The lower deck of a hospital delivery rack carries up to 130 N of wrapped goods and is wiped with disinfectant every day. It lies on a frame of 20 mm tubes, which leaves three open bays of about 211 × 514 mm, and under four posts of 25 mm diameter, 688 × 530 mm apart, whose M8 screws pass through it. A plastic surround of 722 × 564 mm ends just below, and the deck should hide its rim without standing out past it; 200 are wanted a year.

The tubes give the support, so the deck can be a flat sheet with no folds to trap dirt. The worst case puts all 130 N on one bay. As a strip across 211 mm, 1.5 mm of 304 then sees about 18 MPa and sags about 0.6 mm. At 1 mm it would sag 3.4 times as much, which shows under a load.

The outline is 720 × 562 mm, 1 mm inside the surround all round, so it covers the rim without a protruding edge. The corners have a radius of 12 mm.

Four 9 mm holes pass the M8 screws, and the posts clamp the sheet to the frame, so no screw heads stand on the surface. It is laser cut, then brushed, which also breaks the edges for the hands that wipe it, and passivated.

The part in build123d (millimetres):

```python
"""Shelf."""

from build123d import *

def grid(x, y, about=(0, 0)):
    """The four corners, x and y to each side."""
    return [(about[0] + i * x, about[1] + j * y) for j in (-1, 1) for i in (-1, 1)]


CLEAR = {3: 3.4, 4: 4.5, 5: 5.5, 6: 6.6, 8: 9, 10: 11}
POST_X = 344
POST_Y = 265
RACK_RIM = 17
SURROUND_EDGE = 13
SHELF_T = 1.5


def level(z):
    return Plane.XY.offset(z)


def pads(plane, spots, d, height, mode=Mode.ADD):
    with BuildSketch(plane) as sketch:
        with Locations(*spots):
            Circle(d / 2)
    extrude(sketch.sketch, amount=height, mode=mode)


def holes(plane, spots, d, depth):
    pads(plane, spots, d, -depth, Mode.SUBTRACT)


def block(plane, size, height, spots=((0, 0),), mode=Mode.ADD):
    """Rectangles of (width, length) or (width, length, radius), raised from the plane."""
    with BuildSketch(plane) as sketch:
        with Locations(*spots):
            if len(size) < 3:
                Rectangle(*size)
            elif 2 * size[2] >= size[1]:
                SlotOverall(*size[:2])
            else:
                RectangleRounded(*size)
    extrude(sketch.sketch, amount=height, mode=mode)


with BuildPart() as shelf:
    block(level(0), (2 * (POST_X + RACK_RIM - 1), 2 * (POST_Y + RACK_RIM - 1), SURROUND_EDGE - 1), SHELF_T)
    holes(level(SHELF_T), grid(POST_X, POST_Y), CLEAR[8], SHELF_T)

result = shelf.part
```
